The door of a small vacuum chamber rolls clear of its seal, and at the shut end must sink on to it. Four of these springs, one under each roller, let it down.

- The door weighs 66 N. It should sink 1.2 mm to meet the seal, with about a third of its weight left to press there. Vacuum then pulls it 0.8 mm further.
- The roller is 10 mm in diameter and covers 0 to 6 mm from the rail's inner face. It arrives from the rear; lengths are from where it stops.
- The spring's top is level with the track, 4 mm above a fixed plate.
- The rail is open below the track from 6 mm in front to 40 mm behind, 8 mm wide. Beside this opening, from 21 mm back, is a flat face at track level. It has M3 threads 12 mm from the inner face, 28 and 36 mm back.
- Two springs serve a right rail and two a mirror-image left one.
- Quantity: 1,600 a year.

The spring has to be soft enough for the door's own weight to reach the seal. I chose a flat leaf, laser cut from hardened 0.8 mm spring steel strip. A blade 7 mm wide carries the roller 24 mm from its root, and a 16 mm square tab takes the two screws beside the track.

As a plain beam the blade would give 3 × 206,000 × 0.30 / 24³ = 13 N/mm. The tab is held only along one side and twists too, so I estimate 9 N/mm, to be tested. Four springs then carry 4 × 9 × 1.2 = 43 N and leave 23 N on the seal. Strip 1 mm thick would be about twice as stiff and hold the door off its seal.

At the full 2 mm, bending reaches 18 × 24 / (7 × 0.8² / 6) = 580 MPa, which calls for hardened steel. A 3 mm radius eases the inner corner at the root. Being flat, the same piece turned over fits the other rail.

The part in CadQuery (millimetres):

```python
"""Track spring, as it lies in the right rail: X from the rail's inner face, Y to the rear from the blade's root, which is 24 mm behind where the roller stops."""

import cadquery as cq

LEAF_T = 0.8
LEAF_W = 7
LEAF_L = 27
LEAF_ROOT_R = 3
LEAF_TAB = 16
LEAF_SCREWS = [(12, 4), (12, 12)]

result = (
    cq.Workplane("XY")
    .polyline([(0, -LEAF_L), (LEAF_W, -LEAF_L), (LEAF_W, 0), (LEAF_TAB, 0), (LEAF_TAB, LEAF_TAB), (0, LEAF_TAB)])
    .close()
    .extrude(LEAF_T)
    .edges("|Z and (>X or <Y) and (not <X)")
    .fillet(0.7)
    .edges(cq.selectors.NearestToPointSelector((LEAF_W, 0, LEAF_T / 2)))
    .fillet(LEAF_ROOT_R)
    .faces(">Z")
    .workplane(origin=(0, 0, 0))
    .pushPoints(LEAF_SCREWS)
    .hole(3.2)
)
```
